This part closes the back of a small fibre plug and passes the cord's pull into the housing. All positions are in mm behind the housing's nose.

The housing is 4.47 square outside and ends at 12.1. Its socket is 3.35 square there, inside a 0.1 chamfer at the mouth, narrowing forward 0.5° a side, with side windows 1.8 high from 8.2 to 9.6. Its underside is slit, so the walls open most at the bottom. A brass post, 2.5 outside and 1.5 bore, runs from 12.7 to 28.0 with a groove round its middle and a knurl 3.6 long starting 0.6 from each end, the rear one for the cord's yarn; its last 5 mm must stay bare. A spring 2.15 in diameter bears on the post's front, and the sliding ferrule holder, whose hexagonal flange is 2.6 across flats, must be stopped at 6.7. Behind the housing a clip with 3.55 square bays, 5.8 long, grips between 14 and 20. A soft boot follows, 4.3 bore, with a 3.7 bead between 20.8 and 21.8.

Pull 40.5 N rearward. V-0, -20 to 70 °C, melt under 300 °C; 800,000 a year.

The post has to stay put under 40.5 N, so I mould the body round it in V-0 polyamide 6. The plastic fills the post's groove and its front knurl.

The spigot runs forward to 6.7 mm, where its end stops the holder. The spring's pocket, 2.25 mm at the post and wider toward the front, leaves walls of 0.43 to 0.52 mm. Two keys with 30° ramps snap into the windows. They lean 10° and are widest at the bottom, where the slit housing opens furthest. Their square backs bear on 1.09 mm², which gives 37 MPa.

A collar the size of the housing lands on it after 0.05 mm and shares a side pull. Then come a neck 3.5 mm square for the clip and a 4.3 mm stub, grooved for the boot's bead and tapered at its end so that the boot slides on.

The mould halves close on the post's bare tail; one slide forms the pocket and carries the post.

The model, in CadQuery:

```python
"""Rear body."""

import cadquery as cq
from math import radians, tan

DRAFT = 0.5
TAPER = 2 * tan(radians(DRAFT))  # on a diameter
PLAY, SNUG = 0.1, 0.05  # where a piece snaps or slides into a moulding, and where the fit keeps the noses in line
FRAME, FRAME_R, FRAME_L = 4.47, 0.4, 12.1
TOP = FRAME / 2
WINDOW_X, WINDOW_L, WINDOW_H = 8.9, 1.4, 1.8  # high enough for keys of polyamide to bear the cord's pull
SOCKET = 3.35
SOCKET_R = 0.4
TRAVEL = 1.4
FLANGE_END = 5.3
SPRING_D = 2.15
SPRING_L = 7.4
COLLAR_X, COLLAR_END, CLIP_END = FRAME_L + SNUG, 14.0, 20.0
LUG_OUT, LUG_H = 0.6, 1.0
KEY_W, KEY_LAND, KEY_RAMP_L, KEY_RAMP = 4.25, 0.3, 1.0, 30
KEY_LEAN = 10  # the keys are widest below, where the slit housing opens furthest
SPIGOT_X, SPIGOT, POCKET_D = FLANGE_END + TRAVEL, SOCKET - SNUG, SPRING_D + PLAY
WAIST, WAIST_R, COLLAR_FILLET = 3.5, 0.2, 0.15
STUB_D, STUB_END, GROOVE_D, GROOVE_X, GROOVE_END, BARB_LAND = 4.3, 23.0, 3.7, 20.8, 21.8, 0.4  # the boot's seat
POST_X, POST_END, POST_D, POST_BORE, POST_CHAMFER = FLANGE_END + SPRING_L, 28.0, 2.5, 1.5, 0.1  # its front end is the spring's seat
POST_MIDDLE, RING_D, RING_W = (POST_X + POST_END) / 2, 2.2, 1.0


def turned(*outline):
    """Revolves an outline of (x, diameter) about the fibre's axis."""
    return cq.Workplane("XY").polyline([(x, d / 2) for x, d in outline]).close().revolve(360, (0, 0, 0), (1, 0, 0))


def rounded(width, height, r):
    return cq.Sketch().rect(width, height).vertices().fillet(r)


def make_post():
    # The knurls are drawn plain
    ring_x, ring_end = POST_MIDDLE - RING_W / 2, POST_MIDDLE + RING_W / 2
    end_d = POST_D - 2 * POST_CHAMFER
    return turned((POST_X, POST_BORE), (POST_X, end_d), (POST_X + POST_CHAMFER, POST_D),
                  (ring_x, POST_D), (ring_x, RING_D), (ring_end, RING_D), (ring_end, POST_D),
                  (POST_END - POST_CHAMFER, POST_D), (POST_END, end_d), (POST_END, POST_BORE))


def spring_pocket():
    """The rear body's room: the spring's pocket, and the fibre's passage on through the post."""
    return turned((SPIGOT_X, 0), (SPIGOT_X, POCKET_D + TAPER * (POST_X - SPIGOT_X)), (POST_X, POCKET_D), (POST_X, POST_BORE),
                  (POST_END, POST_BORE), (POST_END, 0))


key_back, key_h = WINDOW_X + WINDOW_L / 2, WINDOW_H - PLAY
key_land_x = key_back - KEY_LAND
key_tip = KEY_W / 2 - KEY_RAMP_L * tan(radians(KEY_RAMP))
key_top = KEY_W / 2 - key_h * tan(radians(KEY_LEAN))

# keys, whose square backs bear in the windows
keys = (
    cq.Workplane("XY")
    .polyline([(key_back, -KEY_W / 2), (key_back, KEY_W / 2), (key_land_x, KEY_W / 2),
               (key_land_x - KEY_RAMP_L, key_tip), (key_land_x - KEY_RAMP_L, -key_tip), (key_land_x, -KEY_W / 2)])
    .close()
    .extrude(key_h / 2, both=True)
)
lean = (
    cq.Workplane("YZ")
    .polyline([(-KEY_W / 2, -key_h / 2), (KEY_W / 2, -key_h / 2), (key_top, key_h / 2), (-key_top, key_h / 2)])
    .close()
    .extrude(key_back)
)
keys = keys.intersect(lean)

# spigot
spigot = (
    cq.Workplane("ZY", origin=(COLLAR_X, 0, 0))
    .placeSketch(rounded(SPIGOT, SPIGOT, SOCKET_R))
    .extrude(COLLAR_X - SPIGOT_X, taper=DRAFT)
)

# collar, with the lugs that stop the clip
collar = (
    cq.Workplane("YZ", origin=(COLLAR_X, 0, 0))
    .placeSketch(rounded(FRAME, FRAME, FRAME_R))
    .extrude(COLLAR_END - COLLAR_X)
)
lugs = (
    cq.Workplane("YZ", origin=(COLLAR_X, 0, LUG_H / 2 - TOP))
    .placeSketch(rounded(FRAME + 2 * LUG_OUT, LUG_H, FRAME_R))
    .extrude(COLLAR_END - COLLAR_X)
)

# waist for the clip
waist = (
    cq.Workplane("YZ", origin=(COLLAR_END, 0, 0))
    .placeSketch(rounded(WAIST, WAIST, WAIST_R))
    .extrude(CLIP_END - COLLAR_END)
)

body = keys.union(spigot).union(collar.union(lugs)).union(waist)
roots = [edge for face in body.faces("|X").vals() for root in face.innerWires() for edge in root.Edges()]
body = body.newObject(roots).fillet(COLLAR_FILLET)

stub = turned((CLIP_END, 0), (CLIP_END, STUB_D), (GROOVE_X, STUB_D), (GROOVE_X, GROOVE_D), (GROOVE_END, GROOVE_D), (GROOVE_END, STUB_D),
              (GROOVE_END + BARB_LAND, STUB_D), (STUB_END, GROOVE_D), (STUB_END, 0))

result = body.union(stub).cut(spring_pocket()).cut(make_post())
```
